Where a robot's arm enters its chest, the shell has a six-sided window, and fingers must not get through it to the belt drive. Close it from inside.

Take the shoulder axis as origin, x rearward, z up, in mm. The window's corners are (-68, -12), (-24, 66), (24, 66), (42, 0), (28, -42) and (-42, -42). The bearing housing ends 3.4 mm inside the shell's inner face, and offers two M3 threads at (20, ±11.5).

A 28.5 mm shaft turns in the middle; its 54 mm flange begins 6 mm outside the housing's end. A 6 mm stop pin travels with it, at 21.5 mm radius, up to 113 degrees either way from straight ahead. The shaft is fitted afterwards, from outside.

The piece is visible round the arm and should look dark. It takes a child's poke, nothing more. The robots need 24 a year.

There is 3.4 mm between housing and shell, so this has to be a flat plate. I take 2 mm 5052-H32, laser-cut and painted black; it leaves 1.4 mm to the shell, so the two don't rub.

The outline follows the window and overlaps it by about 3 to 4 mm, so no edge shows. Its corners are rounded.

The middle opening has two radii. Behind the shaft it is 15 mm, close round the 28.5 mm shaft. Elsewhere it widens to 26 mm, because the stop pin sweeps out to 24.5 mm. The shaft's flange covers that opening, with a gap of 4 mm, so a finger can't enter. The closer part spans 108 degrees, and the pin at either end of its travel stays about 2 mm from it. That part is also where the plate reaches the housing's threads, so both 3.4 mm screw holes lie there.

CAD program (FreeCAD, mm):

```python
"""Shoulder shield."""

import math
import FreeCAD as App
import Part
from FreeCAD import Vector

Y = Vector(0, 1, 0)
CLEAR = {2.5: 2.9, 3: 3.4, 4: 4.5, 5: 5.5, 6: 6.6, 8: 9}
SKIN = 2
SHIELD = [(-72, -12, 3), (-26, 69, 4), (26, 69, 4), (46, 0, 4), (30, -45, 4), (-44, -45, 4)]  # about the shoulder's axis
SHIELD_PCD = 46
SHAFT_FLANGE = 54


def ring_of(d, count=4, start=45):
    """Points on a pitch circle."""
    return [(d / 2 * math.cos(a), d / 2 * math.sin(a)) for a in (math.radians(start + 360 * k / count) for k in range(count))]


SHIELD_SCREWS = ring_of(SHIELD_PCD, 6, 30)[2:4]


def make_shoulder_shield():
    """Black plate that closes the chest's shoulder window; it lies in x and z, from y = 0."""
    corners = [Vector(x, 0, z) for x, z, r in SHIELD]
    plate = Part.Face(Part.makePolygon(corners + corners[:1])).extrude(Y * SKIN)
    for x, z, r in SHIELD:
        middle = Vector(x, SKIN / 2, z)
        plate = plate.makeFillet(r, [e for e in plate.Edges if e.CenterOfMass.distanceToPoint(middle) < 0.01])

    # shaft hole, widened by the way of the stop pin
    r_hole = 30 / 2
    r_way = (SHAFT_FLANGE - 2) / 2
    a = math.atan2(41, 30)
    c, s = math.cos(a), math.sin(a)
    hole_top, hole_bottom = Vector(r_hole * c, 0, r_hole * s), Vector(r_hole * c, 0, -r_hole * s)
    way_top, way_bottom = Vector(r_way * c, 0, r_way * s), Vector(r_way * c, 0, -r_way * s)
    opening = Part.Wire([
        Part.Arc(way_top, Vector(-r_way, 0, 0), way_bottom).toShape(),
        Part.LineSegment(way_bottom, hole_bottom).toShape(),
        Part.Arc(hole_bottom, Vector(r_hole, 0, 0), hole_top).toShape(),
        Part.LineSegment(hole_top, way_top).toShape(),
    ])
    plate = plate.cut(Part.Face(opening).extrude(Y * SKIN))

    for x, z in SHIELD_SCREWS:
        plate = plate.cut(Part.makeCylinder(CLEAR[3] / 2, SKIN, Vector(-x, 0, z), Y))
    return plate


result = make_shoulder_shield()
Part.show(result)
```
